The driven end of a flail rotor needs a shaft end. The rotor is a steel tube, 90 mm outside with a 5 mm wall, and the shaft end is welded into it. Datum: the tube's end face, measured outward.

- A plate with a 40 mm wide slot stands from 15 to 20 mm; the finished rotor is lifted through that slot.
- A self-aligning bearing, 30 × 62 × 20, sits with its inner side at 28 mm and locates the rotor endways.
- A V-pulley with 25 mm bore and width is centred at 66.5 mm, with an 8 × 7 × 20 key.
- Torque 52 N m, belt pull about 1.2 kN, at 2,870 rpm.
- Shocks from stones; both ends of the rotor must run true to each other.
- Yearly need: 300.

Welding pulls a shaft end out of line, so I plan this piece in two stages. It is turned from S355, which welds well to the tube, with stock left on both seats. When the rotor is welded, the seats at both ends are ground in one setting, between centres. A plain end would leave the grinder's centre nothing to sit in, so the stub's outer end has a centre hole of 60°, 4 mm in the drill and 8.5 mm at the mouth. The shaft end opposite needs the same hole, which I ask of its designer. Reliefs 2 mm long and 0.3 mm deep let the wheel run out.

A 79.8 mm plug enters the tube by 20 mm. Its 4 mm flange stops on the tube's end and stays 2 mm inside the tube's edge, which leaves a corner for the weld.

The neck is 38 mm, to pass the slot with 1 mm a side, and its shoulder at 28 mm stops the bearing. Then come the 30 mm journal and the 25 mm pulley seat with its milled keyseat. At the bearing's middle, 1,200 N × 28.5 mm = 34 N m gives 13 MPa in bending. The torque gives 18 MPa of shear in the pulley seat's relief. Both leave a wide margin for shocks.

The model, in FreeCAD:

```python
"""Drive stub."""

import math
import FreeCAD as App
import Part
from FreeCAD import Vector


def step(point, distance, angle):
    """The point that lies so far from another, in that direction."""
    return point[0] + distance * math.cos(math.radians(angle)), point[1] + distance * math.sin(math.radians(angle))


def heading(a, b):
    return math.degrees(math.atan2(b[1] - a[1], b[0] - a[0]))


B2206 = (30, 62, 20)
TIGHT = 0.02  # a bearing's press fit: N7 in a hub, k5 on a journal
PULLEY_W = 25
HEAD_Y = 515
END_T = 5
FLANGE_T = 8
FLANGE_Y = HEAD_Y + END_T
ROTOR_D, ROTOR_WALL, ROTOR_HALF = 90, 5, 500
ROTOR_FLOAT = 1.5  # of the bearing at the rotor's other end, each way
OUTER_Y = 566.5
SHAFT_D = 25
BACK_Y = FLANGE_Y + FLANGE_T
X = Vector(1, 0, 0)


def turned(points, chamfer_size=0.5):
    """Revolves (radius, z) points about z, with a chamfer on each square outside edge."""
    profile = []
    for before, point, after in zip([points[-1], *points], points, [*points[1:], points[0]]):
        square = abs((heading(point, after) - heading(before, point)) % 360 - 90) < 1
        if square and point[0] and min(math.dist(before, point), math.dist(point, after)) > 2 * chamfer_size:
            profile += [step(point, chamfer_size, heading(point, before)), step(point, chamfer_size, heading(point, after))]
        else:
            profile.append(point)
    wire = Part.makePolygon([Vector(r, 0, z) for r, z in [*profile, profile[0]]])
    return Part.Face(wire).revolve(Vector(0, 0, 0), Vector(0, 0, 1), 360)


KEY, KEY_DEPTH = (8, 7, 20), 4  # DIN 6885 A: width, height, length; depth in the shaft


def keyseat(shaft, z):
    """Cuts the seat of a key into a shaft along z, on its +x side."""
    floor, r = SHAFT_D / 2 - KEY_DEPTH, KEY[0] / 2
    low, high = z - KEY[2] / 2, z + KEY[2] / 2
    a, b = Vector(floor, -r, low + r), Vector(floor, r, low + r)
    c, d = Vector(floor, r, high - r), Vector(floor, -r, high - r)
    wire = Part.Wire([
        Part.Arc(a, Vector(floor, 0, low), b).toShape(),
        Part.LineSegment(b, c).toShape(),
        Part.Arc(c, Vector(floor, 0, high), d).toShape(),
        Part.LineSegment(d, a).toShape(),
    ])
    return shaft.cut(Part.Face(wire).extrude(X * 5))


JOURNAL_D, STUB_SHOULDER, STUB_TIP = B2206[0] + TIGHT / 2, BACK_Y - ROTOR_HALF, OUTER_Y + PULLEY_W / 2 - ROTOR_HALF
stock = 0
drive = True

plug, shoulder = ROTOR_D / 2 - ROTOR_WALL - 0.1, STUB_SHOULDER + ROTOR_FLOAT * (not drive)


def seat(d, start, end):
    """With a relief for the wheel, and a lead-in."""
    return [(d / 2 - 0.3, start), (d / 2 - 0.3, start + 2), (d / 2 + stock, start + 2), (d / 2 + stock, end - 1 - stock), (d / 2 - 1, end)]


def centre_hole(drill, mouth, end):
    """The corners of a 60 degree centre hole, on which the welded rotor is ground."""
    cone = end - (mouth - drill) / 2 / math.tan(math.radians(30))
    return [(mouth / 2, end), (drill / 2, cone), (drill / 2, cone - drill), (0, cone - 1.3 * drill)]


end = STUB_TIP if drive else shoulder + B2206[2]
seats = seat(JOURNAL_D, shoulder, end - PULLEY_W) + seat(SHAFT_D, end - PULLEY_W, end) if drive else seat(JOURNAL_D, shoulder, end)
stub = turned([(0, -20), (plug, -20), (plug, 0), (plug + 3, 0), (plug + 3, 4), (19, 4), (19, shoulder), *seats, *centre_hole(4, 8.5, end)])
if drive:
    stub = keyseat(stub, STUB_TIP - PULLEY_W / 2)

result = stub
Part.show(result)
```
